This shaft is the rotor core of a 1 kW servo motor, turning at 3000 rpm with 8 N m peak, 686 N across its tip and 196 N of thrust. Measured rearward from the mounting face, the customer's end runs from -45 to -5 mm (24 h6, keyway 8 wide, 4 deep, 25 long, 5 from the tip, M8 thread); a 30 mm lip seal sits at -2 to 5, a 30 by 16 bearing at 8 to 24, held by a 1.5 mm snap ring in front, ten flat-backed magnets, 10.8 wide and 3.9 thick, at 36 to 81 inside a 43.2 mm bore, a 3 mm wide ring for balancing at each end of them (36 mm bore in front, 33 mm behind), a 17 by 12 bearing at 94 to 106, and an encoder coupling with a 6.08 mm D-shaped bore at 106.5 to 110.5. Rotor inertia may not pass 2 kg cm², and 10,000 are needed a year.

The magnets need steel behind them, and a separate hub would add a joint that must carry 8 N m. So shaft and hub are one piece of C45, turned between 37 mm and 6 mm, with ten flats milled 33.6 mm apart. Each flat is 10.9 mm wide, just over a magnet. The magnets then come to 41.5 mm across and leave room for a band inside the bore.

At the foot of the 24 mm end the bending stress is 686 N × 39.4 mm/1357 mm³ = 20 MPa. A short cone eases that corner. The peak lies in the snap ring's groove: 686 N × 53 mm/2297 mm³ = 16 MPa, and up to five times that, about 80 MPa, at its sharp corners. C45 bears about 200 MPa in rotating bending, so the shaft holds.

A collar of 37 mm backs the front bearing, and a groove 0.7 mm deep takes the snap ring. Both journals are 0.01 mm over the bearing bores. The seal track is a little under 30 mm, so the bearing slides over it, and it must be hardened and ground against the lip. Between magnets and rear bearing the shaft thins to 22 mm. The tail is 5.98 mm with a flat, in line with the keyway, that drives the encoder coupling.

CAD program (CadQuery, mm):

```python
"""Shaft."""

import math
import cadquery as cq

TIP_AT, SHAFT_D, TIP_CHAMFER, SHOULDER_AT = -45, 24, 0.8, -5
KEY_W, KEY_DEPTH, KEY_L, KEY_FROM_TIP = 8, 4, 25, 5
END_THREAD, END_THREAD_DEPTH, END_DRILL_DEPTH, END_SINK = 8, 20, 24, 9.4
TAP_DRILL = {3: 2.5, 4: 3.3, 5: 4.2, 8: 6.8}
LEAD = 0.5
BEARING_GRIP = 0.01
BONDED_PLAY = 0.02
FRONT_BEARING, FRONT_BEARING_AT = (30, 62, 16), 8  # 1180 N at the allowed shaft load: 25,000 hours at 3000 rpm
REAR_BEARING, REAR_BEARING_AT = (17, 40, 12), 94
SMALL_BEARING = (6, 13, 5)
KEEPER_AT = FRONT_BEARING_AT + FRONT_BEARING[2]
CIRCLIP_GROOVE_D = 28.6
CIRCLIP_GROOVE_W = 1.6
STACK_AT = 36
STACK_L = 45
STACK_END = STACK_AT + STACK_L
POLES, HUB_D, HUB_FLATS, BOND = 10, 35.4, 33.6, 0.05
FRONT_RING_BORE = 36
REAR_RING_BORE = 33
BALANCE_W = 3
COLLAR_D, NECK_D = 37, 22
TAIL_AT = REAR_BEARING_AT + REAR_BEARING[2] + 0.5
COUPLING_T = 4
TAIL_FLAT = 2.45


def lean(height, angle):
    """The depth of a drill point or centre: its radius, given as height, times the tangent of the angle."""
    return height * math.tan(math.radians(angle))


def turned(profile):
    """A turned profile, given as diameters and heights, revolved about Z."""
    half = cq.Workplane("XZ").polyline([(d / 2, z) for d, z in profile]).close()
    return half.revolve(360, (0, 0, 0), (0, 1, 0))


def tapped_hole(size, thread, drilled):
    """A blind tapped hole down from z = 0, ending in the point of a 140 degree drill."""
    core = TAP_DRILL[size]
    return turned([(0, 0), (size, 0), (size, -thread), (core, -thread), (core, -drilled), (0, -drilled - lean(core / 2, 20))])


SEAL_TRACK_D, FRONT_JOURNAL_D, REAR_JOURNAL_D = FRONT_BEARING[0] - 0.03, FRONT_BEARING[0] + BEARING_GRIP, REAR_BEARING[0] + BEARING_GRIP
FRONT_RING_SEAT, REAR_RING_SEAT, TAIL_D = FRONT_RING_BORE - 2 * BOND, REAR_RING_BORE - 2 * BOND, SMALL_BEARING[0] - BONDED_PLAY
GROOVE_AT, TAIL_END, RING_SEAT_AT, NECK_AT = FRONT_BEARING_AT - CIRCLIP_GROOVE_W, TAIL_AT + COUPLING_T, STACK_AT - BALANCE_W, STACK_END + BALANCE_W + 0.5
SHAFT_FRONT = [(SHAFT_D - 2 * TIP_CHAMFER, TIP_AT), (SHAFT_D, TIP_AT + TIP_CHAMFER), (SHAFT_D, SHOULDER_AT - 0.6), (SHAFT_D + 1.2, SHOULDER_AT), (SEAL_TRACK_D - 1.4, SHOULDER_AT),
               (SEAL_TRACK_D, SHOULDER_AT + 1), (SEAL_TRACK_D, GROOVE_AT), (FRONT_JOURNAL_D, FRONT_BEARING_AT), (FRONT_JOURNAL_D, KEEPER_AT), (COLLAR_D, KEEPER_AT), (COLLAR_D, RING_SEAT_AT)]
SHAFT_REAR = [(TAIL_D - 0.6, TAIL_END), (TAIL_D, TAIL_END - 0.3), (TAIL_D, TAIL_AT), (REAR_JOURNAL_D - 2 * LEAD, TAIL_AT), (REAR_JOURNAL_D, TAIL_AT - LEAD), (REAR_JOURNAL_D, REAR_BEARING_AT),
              (NECK_D, REAR_BEARING_AT), (NECK_D, NECK_AT + 1), (NECK_D + 2, NECK_AT), (REAR_RING_SEAT - 2 * LEAD, NECK_AT), (REAR_RING_SEAT, NECK_AT - LEAD), (REAR_RING_SEAT, STACK_END),
              (HUB_D, STACK_END), (HUB_D, STACK_AT), (FRONT_RING_SEAT, STACK_AT), (FRONT_RING_SEAT, RING_SEAT_AT)]
POLE_ANGLES = [90 + k * 360 / POLES for k in range(POLES)]  # the first is in line with the keyway
CENTRE_D, KEYWAY_AT = 2.5, TIP_AT + KEY_FROM_TIP + KEY_L / 2


def hub_corners():
    """The corners between the magnet flats, each half a pole on from its flat."""
    radius = HUB_FLATS / 2 / math.cos(math.pi / POLES)
    angles = [math.radians(angle + 180 / POLES) for angle in POLE_ANGLES]
    return [(radius * math.cos(a), radius * math.sin(a)) for a in angles]


# the whole turned shape: customer's end, seal track, bearing journals, ring seats, magnet hub and encoder tail
shaft = turned([(0, TIP_AT), *SHAFT_FRONT, *SHAFT_REAR[::-1], (CENTRE_D, TAIL_END), (0, TAIL_END - lean(CENTRE_D / 2, 60))])
shaft = shaft.cut(turned([(HUB_D, GROOVE_AT), (CIRCLIP_GROOVE_D, GROOVE_AT), (CIRCLIP_GROOVE_D, FRONT_BEARING_AT), (HUB_D, FRONT_BEARING_AT)]))

# a flat for each magnet
around_flats = (
    cq.Workplane("XY", origin=(0, 0, STACK_AT))
    .circle(COLLAR_D / 2)
    .polyline(hub_corners())
    .close()
    .extrude(STACK_L)
)
shaft = shaft.cut(around_flats)

# tapped and countersunk hole in the customer's end
end_hole = tapped_hole(END_THREAD, END_THREAD_DEPTH, END_DRILL_DEPTH).rotate((0, 0, 0), (1, 0, 0), 180).translate((0, 0, TIP_AT))
end_sink = turned([(0, TIP_AT), (END_SINK, TIP_AT), (0, TIP_AT + lean(END_SINK / 2, 60))])
shaft = shaft.cut(end_hole).cut(end_sink)

keyway = (
    cq.Workplane(cq.Plane(origin=(0, SHAFT_D / 2, KEYWAY_AT), xDir=(0, 0, 1), normal=(0, 1, 0)))
    .slot2D(KEY_L, KEY_W)
    .extrude(-KEY_DEPTH)
)
shaft = shaft.cut(keyway)

# flat for the coupling hub, in line with the keyway
tail_flat = cq.Workplane("XY", origin=(0, TAIL_FLAT, TAIL_AT)).box(TAIL_D, TAIL_D, COUPLING_T, centered=(True, False, False))
shaft = shaft.cut(tail_flat)

result = shaft
```
